- Carries a toy drone's rotor and the gear that drives it.
- Datum: the gear's lower face, z up, mm.
- Plastic gear: z 0 to 4.1, bore 1.66. A 0.2 shim, bore 1.5, lies on it.
- Two sintered bronze bushes, bore 1.5: z 4.3 to 6.3 and z 9.2 to 11.2.
- Plastic rotor hub: from z 11.3, bore 1.26. A plate closes it off at z 14.1.
- Beside the gear's lower end, at z 0.1 to 1.1, a motor shaft's end comes within 2.0 of the axis. The room below the gear ends at z -4.5.
- Gear and hub must turn with the shaft. The rotor pulls up with 0.38 N, and the gear must pass that on through the shim to the lower bush.
- 8,800 rpm at most; peak torque 5.2 mN·m.
- Dry indoor and outdoor use.
- 1,200,000 a year.

Everything slides on from the top, so the diameters step down that way: 1.7 mm for the gear, 1.47 mm in the bushes, 1.3 mm for the hub. Each piece passes the steps above its own seat.

A head of 2.8 x 0.6 mm sits under the gear. The rotor's pull goes through it into the gear, so the lift doesn't depend on the gear's press fit. Its 1.4 mm radius stays clear of the motor shaft.

A headed blank suits 1.2 million a year, since the head and steps are formed from wire with hardly any waste. Both seats are knurled, as 0.04 mm of interference alone is a poor way to drive plastic. Stainless 420 can be hardened, and the journal is then ground to leave 0.03 mm in the bushes.

Torque is no problem: 5.2 mN·m in the 1.3 mm tip gives 12 MPa of shear. Overall length is 14.6 mm.

The part in build123d (millimetres):

```python
"""Rotor shaft. Knurled under the gear and under the hub; hardened, and ground where it runs in the bushes.

The gear's lower face, the brief's datum, is at z = 5.6 here.
"""

from build123d import *

GEAR_Z = (5.6, 9.7)
SHAFT_D, SHAFT_SEAT, SHAFT_TIP, SHAFT_HEAD, SHAFT_TOP = 1.47, 1.7, 1.3, (2.8, 0.6), 19.6
HUB_Z = (16.9, 18, 19.7, 20.7)
JOURNAL_Z = (GEAR_Z[1] - 0.1, HUB_Z[0] - 0.1)


def shaft_profile(journal=SHAFT_D):
    head_r, head_z = SHAFT_HEAD[0] / 2, GEAR_Z[0] - SHAFT_HEAD[1]
    return [(0, head_z), (head_r - 0.2, head_z), (head_r, head_z + 0.2), (head_r, GEAR_Z[0]), (SHAFT_SEAT / 2, GEAR_Z[0]), (SHAFT_SEAT / 2, GEAR_Z[1] - 0.4),
            *[(journal / 2, z) for z in JOURNAL_Z], (SHAFT_TIP / 2, HUB_Z[0]), (SHAFT_TIP / 2, SHAFT_TOP - 0.3), (SHAFT_TIP / 2 - 0.15, SHAFT_TOP), (0, SHAFT_TOP)]


profile = shaft_profile()

with BuildPart() as part:
    with BuildSketch(Plane.XZ):
        Polygon(*profile, align=None)
    revolve(axis=Axis.Z)

result = part.part
```
